This part makes a clamped vacuum joint tight. It sits round a steel carrier ring and is pressed between two flat flange faces.

All diameters are about the pipe axis. The carrier's groove has a root of 42.9 ± 0.05 mm and an arc of R2.7 in section. Its rims are 44 mm across. The carrier stops the flanges 3.9 ± 0.05 mm apart, centred on the groove. The flange faces run from 41.2 to 55 mm, finished to Ra 0.8 µm, and the seal must bear wholly on them.

It must stay on the carrier unaided, yet come off by hand, and common stock must serve as a spare. Inside the joint is 1e-8 mbar, at times 1.5 bar above atmosphere. Expect 150 °C bake-outs, pump oil vapour and helium leak tests. We need 20,000 a year.

A plain round cord seals on both faces and has no wrong way round. At about 20% squeeze, a 3.9 mm gap needs a cord of at least 4.9 mm, so I take the stock size: 42 mm bore, 5 mm cord.

On the 42.9 mm root it is stretched by 2.1%, which holds it in place; passing a rim takes 4.8%. The cord thins to 4.95 mm and is squeezed by 21%. At nominal size it then spreads to about 54.4 mm, just inside the flange rim, with the sealing bands well within it.

FKM stands 150 °C and oil vapour. Nitrile fails on the heat, EPDM on the oil, and silicone passes too much helium. The ring is compression moulded between plates that part in its middle plane. The flash line then runs round the inner and outer diameters, away from both sealing bands. Friction and tension alone resist the overpressure, so that needs a test.

CAD program (build123d, mm):

```python
"""O-ring."""

from build123d import *

ORING_BORE = 42
CORD = 5  # 4.95 once stretched; the flanges squeeze it by 21% and spread it to 54, inside their 55

with BuildPart() as o_ring:
    Torus((ORING_BORE + CORD) / 2, CORD / 2)

result = o_ring.part
```
